An ultrasonic sensor looks out through the curved front skirt of a cart, aimed to one side of the skirt's normal. This part holds it there. Each cart has one on the left and one on the right, and a single version for both is wanted: 200 a year.

Datum: the middle of a 23 mm hole in the skirt's outer face.
- Skirt: 2 mm aluminium sheet, bowed to a radius of 1,565 mm, painted. No screw heads may show outside.
- Sensor: M18 thread, 45 mm long, 25 g, with two nuts 24 mm across flats and 4 mm high.
- Its axis leans 40° from the skirt's normal, toward the cart's middle. That lean is rolled 16° upward about the normal, so that the sensor looks about 10° above level. It crosses the outer face 3 mm from the datum, on the side toward which the sensor looks. The sensor's face lies 1 mm behind that crossing.
- The sensor must come out from behind for replacement.
- Humid air, light shaking.

The angle is the whole job, so the 40° lean is put into one bend; the 16° roll is set when the foot is welded on. A strip of 2 mm 5052 aluminium is cut by laser and bent by 40°: a 16 mm foot lies against the skirt's back, and the leg stands square to the sensor's axis. The same alloy as the skirt lets the foot be welded on from behind, with nothing showing outside, and painted with it. On so large a radius a flat foot sits well enough.

The leg's front is 20 mm back along the axis. There the front nut fits between leg and skirt, with its nearest corner about 1.3 mm from the sheet; much closer and it would touch.

An 18.5 mm hole passes the M18 thread, and the nuts clamp from both sides. The strip is 28 mm wide, just over the nut's 27.7 mm corners. It is symmetrical about its middle, so the same piece serves left and right, each time with its foot outboard and its free end turned up by 16°. Nothing in the piece sets that roll: a jig, located on the skirt's hole and level lower edge, must hold it for welding. Welded on level, the sensor would look 10° too low.

CAD program (OpenSCAD, mm):

```openscad
// Nose head bracket.

$fn = 96;

SKIN = 2;
SONAR_D = 18;
NOSE_AIM = [40, 16];  // lean, and roll about the skirt's normal; the roll is set in welding and doesn't shape the part
SONAR_SHIFT = 3;
SONAR_SEAT = 20;
SONAR_BRACKET_W = 28;
SONAR_FOOT = 16;
eps = 0.01;

function arc(centre, r, from, to, steps = 12) =
    [for (k = [0 : steps]) let (a = from + (to - from) * k / steps) centre + r * [cos(a), sin(a)]];

// Sheet of thickness t below a line from the leg's tip over the bend to the level foot's end, bent at the inside radius r.
module folded_section(tip, bend, foot, lean, t, r) {
    centre = bend - (r + t) * [tan(lean / 2), 1];
    polygon(concat(
        [tip],
        arc(centre, r + t, 90 - lean, 90),
        [bend - [foot, 0], bend - [foot, t]],
        arc(centre, r, 90, 90 - lean),
        [tip - t * [sin(lean), cos(lean)]]
    ));
}

// From the middle of a head's hole in the wall's outer face: z is the way that the head looks.
module sonar_axis(lean) {
    translate([SONAR_SHIFT, 0, 0]) rotate([0, lean, 0]) children();
}

// Where the plane of a head's bracket meets the back of the wall.
function sonar_bend(lean) = SONAR_SHIFT - (SONAR_SEAT - SKIN * cos(lean)) / sin(lean);

// Its foot is welded behind the wall, whose outer face is z = 0; two nuts clamp the head in its leaning leg.
module sonar_bracket(lean) {
    tip = [SONAR_SHIFT, 0]
        - SONAR_SEAT * [sin(lean), cos(lean)]
        + SONAR_BRACKET_W / 2 * [cos(lean), -sin(lean)];
    difference() {
        rotate([90, 0, 0])
            linear_extrude(SONAR_BRACKET_W, center = true)
                folded_section(tip, [sonar_bend(lean), -SKIN], SONAR_FOOT, lean, SKIN, SKIN);
        sonar_axis(lean)
            translate([0, 0, -SONAR_SEAT - SKIN - eps])
                cylinder(d = SONAR_D + 0.5, h = SKIN + 2 * eps);
    }
}

sonar_bracket(NOSE_AIM[0]);
```
